Joins the inlet cage of a fan tray to its fan, and guides the tray in its bay. Datum: the fan's inlet face and axis; distances run forward.

- Fan: 40 mm square, M3 screws on a 32 mm square, 38 mm inlet.
- Two lamp leads, side by side over 3 mm, enter the fan 11.2 mm right of the axis and 17.85 mm below it. They must touch no cut edge.
- Cage: 40 x 38.8 mm outside, ending 1.6 mm ahead of the fan. It has M3 threads 5.7 mm ahead: on top at ±9.5 mm from the centre, below at ±7.5 mm.
- Bay: 42.1 x 40.9 mm. Nothing may stand proud and scrape it.
- On the cage's roof and floor, contact strips begin 9.9 mm ahead and must stay uncovered.
- It passes on a 40 N pull.
- Yearly need: 50,000.

A plate against the fan with four flanges folded forward round the cage does both jobs in one piece. I make it from 0.8 mm galvanised DX51D in a progressive die; the strip comes coated, so no plating follows.

Outside it measures 41.8 x 40.6 mm, for 0.15 mm of play a side in the bay. Inside, that leaves 0.1 mm round the cage. The top and bottom flanges reach 9.2 mm forward and stop short of the contact strips.

The cage's screws must sit flush. Their holes have 120° countersinks, which take 0.58 mm of the sheet's 0.8; a 90° cone of the same width would go right through.

The air opening is 38 mm round, cut by flats to 35.6 x 34.4 mm. The flats leave 1.65 mm of flat metal beside each bend, where the full circle would leave less than 0.5. A notch 4 mm wide at the bottom clears the lamp's leads. The fan's screws pass 3.4 mm holes.

The part in FreeCAD (millimetres):

```python
"""Front bracket. The fan's axis is x = z = 0 and its inlet face is y = 23.6; y runs rearward, so forward is -y."""

import math

import FreeCAD as App
import Part
from FreeCAD import Vector

HALF_W, HALF_H = 20.9, 20.3  # over the brackets' flanges
FAN_Y = 23.6  # the fan's inlet face
M3_CLEAR = 3.4
CONE = 120
SCREW_X = 9.5
SCREW_Y = 17.9
SCREW_HEAD = 5.4
FLOOR_SCREW_X = 7.5  # closer together, clear of the lamp's leads
FAN_HOLES = 32
TUNNEL_AT = (11.2, 17.85)
TUNNEL = (3, 1.9)
SHEET_T, SHEET_R = 0.8, 0.65
OPENING_R, EAR_X, RELIEF_X, RELIEF_W = 19, 20, 18.9, 1.2
OPENING_FLATS = (35.6, 34.4)
GAP_W = TUNNEL[0] + 1  # wider than the fan's tunnel, so that the lamp's leads touch no cut edge
CHEEK_Y, CHEEK_TOP, CHEEK_LOW, ROOF_Y, FLANGE_R = 13.2, 13, -18.9, 14.4, 2
FLOOR_X, FLOOR_RELIEF_Z, GAP_Y = 18.4, -18.4, 21.6

FLAT = App.Rotation()
UPRIGHT = App.Rotation(Vector(1, 1, 1), 120)  # the section's x along y, its y along z


def folded(origin, rotation, ends, corner, t, radius):
    """The section of a sheet with one bend, from its two ends, outer corner and inside radius."""
    (u0, v0), (u1, v1) = ends, corner
    bend = radius + t
    u, v = u1 - bend, v1 - bend
    outer, inner = bend * math.sqrt(0.5), radius * math.sqrt(0.5)
    section = Part.Face(Part.Wire([
        Part.makeLine(Vector(u0, v1), Vector(u, v1)),
        Part.Arc(Vector(u, v1), Vector(u + outer, v + outer), Vector(u1, v)).toShape(),
        Part.makeLine(Vector(u1, v), Vector(u1, v0)),
        Part.makeLine(Vector(u1, v0), Vector(u1 - t, v0)),
        Part.makeLine(Vector(u1 - t, v0), Vector(u1 - t, v)),
        Part.Arc(Vector(u1 - t, v), Vector(u + inner, v + inner), Vector(u, v1 - t)).toShape(),
        Part.makeLine(Vector(u, v1 - t), Vector(u0, v1 - t)),
        Part.makeLine(Vector(u0, v1 - t), Vector(u0, v1)),
    ]))
    section.Placement = App.Placement(origin, rotation)
    return section


def air_opening(y, depth):
    """The fan's opening, with a notch for the lamp's leads."""
    width, height = OPENING_FLATS
    opening = Part.makeCylinder(OPENING_R, depth, Vector(0, y, 0), Vector(0, 1, 0))
    flats = Part.makeBox(width, depth, height, Vector(-width / 2, y, -height / 2))
    notch = Part.makeBox(GAP_W, depth, HALF_H, Vector(TUNNEL_AT[0] - GAP_W / 2, y, -HALF_H))
    return opening.common(flats).fuse(notch)


t, plate = SHEET_T, FAN_Y - SHEET_T
cheek = folded(
    Vector(0, 0, CHEEK_LOW), FLAT, (0, CHEEK_Y), (HALF_W, FAN_Y), t, SHEET_R
).extrude(Vector(0, 0, CHEEK_TOP - CHEEK_LOW))
cheeks = cheek.fuse(cheek.mirror(Vector(0, 0, 0), Vector(1, 0, 0)))
roof = folded(
    Vector(-EAR_X, 0, 0), UPRIGHT, (ROOF_Y, CHEEK_TOP + RELIEF_W), (FAN_Y, HALF_H), t, SHEET_R
).extrude(Vector(2 * EAR_X, 0, 0))
floor = (
    folded(Vector(-FLOOR_X, 0, 0), UPRIGHT, (ROOF_Y, 0), (FAN_Y, HALF_H), t, SHEET_R)
    .extrude(Vector(2 * FLOOR_X, 0, 0))
    .mirror(Vector(0, 0, 0), Vector(0, 0, 1))
)
relief_x = HALF_W - t - SHEET_R
floor_relief = Part.makeBox(2 * relief_x, t, 2, Vector(-relief_x, plate, FLOOR_RELIEF_Z - 2))
neck = Part.makeBox(2 * RELIEF_X, t, RELIEF_W, Vector(-RELIEF_X, plate, CHEEK_TOP))

bracket = cheeks.cut(floor_relief).multiFuse([neck, roof, floor]).removeSplitter()
bracket = bracket.makeFillet(
    FLANGE_R,
    [
        e
        for e in bracket.Edges
        if e.CenterOfMass.y < ROOF_Y + 0.01 and abs(e.Length - t) < 0.01
    ],
)

bracket = bracket.cut(air_opening(GAP_Y, FAN_Y - GAP_Y))
for x in (-FAN_HOLES / 2, FAN_HOLES / 2):
    for z in (-FAN_HOLES / 2, FAN_HOLES / 2):
        bracket = bracket.cut(
            Part.makeCylinder(M3_CLEAR / 2, FAN_Y - GAP_Y, Vector(x, GAP_Y, z), Vector(0, 1, 0))
        )

head_depth = SCREW_HEAD / 2 / math.tan(math.radians(CONE / 2))
for side, screw_x in ((1, SCREW_X), (-1, FLOOR_SCREW_X)):
    inward = Vector(0, 0, -side)
    for x in (-screw_x, screw_x):
        at = Vector(x, SCREW_Y, side * HALF_H)
        hole = Part.makeCylinder(M3_CLEAR / 2, t, at, inward)
        head = Part.makeCone(SCREW_HEAD / 2, 0, head_depth, at, inward)
        bracket = bracket.cut(hole.fuse(head))

result = bracket.removeSplitter()
Part.show(result)
```
